Each drive wheel of a robot vacuum has a gear train with three identical middle gears. Design that gear. Heights are from its lower face.

- It turns on a fixed steel pin, 2 mm in diameter, between faces at −0.15 and 7.15 mm.
- Input: a 12-tooth pinion, module 0.6, 20°, profile shift +0.25, centres 13.2 mm apart, covering the lowest 2.6 mm. The first comes from the motor, the others from the gear before.
- Output: the next identical gear, from 3.0 to 5.6 mm, 13.2 mm away; or, for the last, a 40-tooth gear with shift −0.25, from 3.0 to 7.0 mm, 15.6 mm away.
- Worst load: 0.45 N m on the 40-tooth gear for moments, 0.13 N m in steady running.
- Closed, greased case.
- 300,000 a year.

The centre distance settles the teeth: 2 × 13.2 / 0.6 = 44, less the driver's 12, leaves 32. The 15.6 mm to the 40-tooth gear gives a 12-tooth pinion on top. Acetal runs quietly with light grease, and at 300,000 a year both sets of teeth are injection moulded in one piece.

The pinion has a shift of +0.25, which thickens its roots and nearly removes undercut. The large gear has −0.25, so the centre distances stay standard.

The large gear is 2.6 mm wide. The pinion is 4.4 mm, longer than the middle stages need, so that the same part covers all 4 mm of the last gear. There, 0.45 N m makes 37.5 N, about 54 MPa at the root. That is close to acetal's yield of some 65 MPa and bearable only briefly. Steady running gives 16 MPa.

Both figures need rounded tooth roots, so the roots of both sets of teeth have a radius of 0.15 mm, which makes the pinion's 1.01 mm thick. With sharp corners the root would be only 0.93 mm thick, and 37.5 N at the tooth's tip would bend it to about 64 MPa, which is yield even before the notch is counted. The mating tips stay 0.18 mm off the root, so the radius clears them.

The bore is 2.08 mm, for free turning on the pin.

CAD program (build123d, mm):

```python
"""Wheel compound gear."""

import math
from build123d import *

PIN_D = 2
PINION_TEETH = 12
IDLER_TEETH = 32
WHEEL_MODULE = 0.6
SHIFT = 0.25
BACKLASH = 0.05
ROOT_R = 0.15  # stays within the 0.18 between root and mating tip
WHEEL_FACE = 2.6
WHEEL_PINION_FACE = 4.4


def polar(r, angle, centre=(0, 0)):
    return centre[0] + r * math.cos(math.radians(angle)), centre[1] + r * math.sin(math.radians(angle))


def prism(sketch, z0, z1, draft=0):
    """The sketch drawn from z0 to z1, narrowing toward z1 by the draft."""
    face = sketch.faces()[0]
    face = face if face.normal_at().Z > 0 else -face
    way = (0, 0, abs(z1 - z0))
    solid = Solid.extrude_taper(face, way, draft) if draft else Solid.extrude(face, way)
    return Pos(0, 0, z0) * (solid if z1 > z0 else solid.mirror(Plane.XY))


def cone(at, d, z0, z1, draft=0):
    """A round post of diameter d at z0; a positive draft narrows it toward z1."""
    plane = Plane((*at, z0), x_dir=(1, 0, 0), z_dir=(0, 0, 1 if z1 > z0 else -1))
    high = abs(z1 - z0)
    return Solid.make_cone(d / 2, d / 2 - high * math.tan(math.radians(draft)), high, plane) if draft else Solid.make_cylinder(d / 2, high, plane)


def pad(sketches, z0, z1, draft=0):
    add([prism(s, z0, z1, draft) for s in (sketches if isinstance(sketches, list) else [sketches])])


def holes(points, d, z0, z1, draft=0):
    add([cone(p, d, z0, z1, draft) for p in points], mode=Mode.SUBTRACT)


def involute(module, teeth, shift):
    """A spur gear's outline, 20 degrees, with a tooth on +x and rounded roots."""
    pitch, alpha = module * teeth / 2, math.radians(20)
    base, tip, root = pitch * math.cos(alpha), pitch + module * (0.9 + shift), pitch - module * (1.2 - shift)
    thick = module * (math.pi / 2 + 2 * shift * math.tan(alpha)) - BACKLASH

    def half(r):
        phi = math.acos(min(base / r, 1))
        return math.degrees(thick / (2 * pitch) + math.tan(alpha) - alpha - math.tan(phi) + phi)

    low, step, edges = max(base, root), 360 / teeth, []
    for k in range(teeth):
        up, down = ([polar(r, k * step + s * half(r)) for r in (root, low, (low + tip) / 2, tip)] for s in (-1, 1))
        for flank in (up, down):
            edges += [Edge.make_three_point_arc(*flank[1:])] + ([Edge.make_line(*flank[:2])] if low > root else [])
        edges += [Edge.make_line(up[3], down[3]), Edge.make_line(down[0], polar(root, (k + 1) * step - half(root)))]
    sharp = Face(Wire(edges))
    return sharp.fillet_2d(ROOT_R, [v for v in sharp.vertices() if math.hypot(v.X, v.Y) < root + 0.01])


module = WHEEL_MODULE
face = WHEEL_FACE
pinion_face = WHEEL_PINION_FACE

with BuildPart() as gear:
    extrude(involute(module, IDLER_TEETH, -SHIFT), face, dir=(0, 0, 1))
    pad(involute(module, PINION_TEETH, SHIFT), face, face + pinion_face)
    holes([(0, 0)], PIN_D + 0.08, 0, face + pinion_face)

result = gear.part
```
